This compound gear is the first reduction in the two wheel drives and the side brush drive of a robot vacuum, 300,000 a year in all. Measured from the motor's face, a brass pinion with 12 teeth of module 0.5 spans 1.7 to 4.5 mm, 15 mm from this gear's axis. The next gear, of nylon, has 48 teeth of the same module, spans 4.7 to 7.2 mm and also lies 15 mm away. Each stage must reduce 4:1. The gear turns on a fixed 2 mm steel pin, between a 4 mm boss that ends at 2.95 mm and a 4.4 mm boss at 7.45 mm. It passes 16 mN m steadily and 53 mN m at the peak, at up to about 1,750 rpm, greased and in a closed case.

Two 4:1 stages at 15 mm centres fix the teeth: 48 to meet the brass pinion, and 12 to drive the nylon gear. Acetal runs well against both, and injection moulding makes the two rims as one piece that needs no joint.

The small rim is the weak one. At 53 mN m its teeth carry 53/3 = 17.7 N. Over a 2.5 mm face with a form factor near 0.3, that is 17.7/(2.5 × 0.5 × 0.3) = 47 MPa, acceptable for short peaks. The steady load gives 14 MPa. The 12 teeth are shifted outward by 0.3 module to thicken their roots, and the 48 inward by the same amount, which keeps the centres.

A recess 4.6 mm wide and 1.2 mm deep takes the lower boss, so the pin is supported inside the gear's width. At 5.4 mm overall, the gear keeps 0.15 mm to each boss. The bore is 2.15 mm.

The model, in CadQuery:

```python
"""First gear. Its large rim starts at z = 0, which lies 1.9 mm from the motor's face; z points away from the motor."""

import math
import cadquery as cq


def step(at, length, angle):
    return at[0] + length * math.cos(math.radians(angle)), at[1] + length * math.sin(math.radians(angle))


FINE = 0.5
SHIFT = 0.3
BACKLASH = 0.06
PINION_T = 12
GEAR_T = 48
LAYER_1 = 1.9
LAYER_3 = 7.5
GEAR_W = 2.5
GEAR_BORE = 2.15
RECESS_D = 4.6
RECESS = 1.2


def teeth(module, count, shift, z=0):
    """A 20 degree involute spur gear with a tooth on +x."""
    pitch = module * count / 2
    base, tip, root = pitch * math.cos(math.radians(20)), pitch + module * (1 + shift), pitch - module * (1.25 - shift)
    involute = lambda r: math.tan(a := math.acos(min(base / r, 1))) - a
    thick = module * (math.pi / 2 + 2 * shift * math.tan(math.radians(20))) - BACKLASH
    side = lambda r: math.degrees(thick / 2 / pitch + involute(pitch) - involute(r))
    radii = (root, (max(base, root) + tip) / 2, tip)
    outline = cq.Workplane("XY", origin=(0, 0, z))
    for k in range(count):
        mid = 360 * k / count
        rising, falling = ([step((0, 0), r, mid + way * side(r)) for r in radii] for way in (-1, 1))
        outline = outline.lineTo(*rising[0]) if k else outline.moveTo(*rising[0])
        outline = outline.threePointArc(rising[1], rising[2]).lineTo(*falling[2]).threePointArc(falling[1], falling[0])
    return outline.close()


def cluster(module, top):
    return (
        teeth(FINE, GEAR_T, -SHIFT).extrude(GEAR_W)
        .union(teeth(module, PINION_T, SHIFT, GEAR_W).extrude(top - GEAR_W))
        .cut(cq.Workplane("XY").circle(GEAR_BORE / 2).extrude(top))
        .cut(cq.Workplane("XY").circle(RECESS_D / 2).extrude(RECESS))
    )


result = cluster(FINE, LAYER_3 - LAYER_1 - 0.2)
```
